Behind a motor's front ball bearing (85 mm outside, 19 mm wide) something must hold the outer ring forward against its shoulder, even when a pulley is pushed onto the shaft. The bearing sits in an 85 mm bore whose hub face, 116 mm across, is 2 mm behind the bearing's rear face. Four M6 screws come through the hub from the front on a 102 mm circle and end 10.5 mm behind that bearing face. A 54 mm shaft collar turns in the middle at up to 6,000 rpm, and only the ring outside radius 38 mm may be touched. Winding ends start 15 mm back. The yearly number is 2,000.

The part is a ring with a nose, so it is turned from C45 tube and parted off, which wastes little steel in the middle. It is blackened, enough inside a closed motor.

The nose is 84.8 mm across. It enters the hub's bore by 2 mm and presses on the outer ring from radius 38 mm outward, clear of the bearing's seal. It stands 2.3 mm proud, so a gap of 0.3 mm stays between plate and hub: the screws clamp the ring and never just the hub.

That gap makes the plate bend, since the screws pull 8.6 mm outside the nose's edge. It is therefore 8 mm thick, which also gives the M6 threads 8 mm of length without nuts. The 56 mm bore leaves 1 mm round the collar, and the back ends 10.3 mm behind the bearing, short of the winding.

The part in CadQuery (millimetres):

```python
"""Bearing plate."""

import cadquery as cq

EDGE = 0.5
HUB_R = 58
HUB_Z = -38
FRONT_BEARING, FRONT_BEARING_Z = (45, 85, 19), -36  # 6209: bore, outside, width
BEARING_STOP_D = 76  # shoulders that meet the outer ring only
RETAINER_T, RETAINER_GAP, RETAINER_BORE_D, RETAINER_CIRCLE = 8, 0.3, 56, 102  # bearing plate
RETAINER_NOSE_R, RETAINER_RIM_Z = FRONT_BEARING[1] / 2 - 0.1, HUB_Z - FRONT_BEARING_Z - RETAINER_GAP


nose, rim, bore, back = RETAINER_NOSE_R, RETAINER_RIM_Z, RETAINER_BORE_D / 2, RETAINER_RIM_Z - RETAINER_T
plate = (
    cq.Workplane("XZ")
    .polyline([(bore, back), (HUB_R - EDGE, back), (HUB_R, back + EDGE), (HUB_R, rim - EDGE), (HUB_R - EDGE, rim), (nose, rim), (nose, -EDGE), (nose - EDGE, 0),
               (BEARING_STOP_D / 2, 0), (BEARING_STOP_D / 2, rim), (bore, rim)])
    .close()
    .revolve(360, (0, 0, 0), (0, 1, 0))
    .faces("<Z")
    .workplane(origin=(0, 0, 0))
    .polarArray(RETAINER_CIRCLE / 2, 0, 360, 4)
    .hole(6)
)

result = plate
```
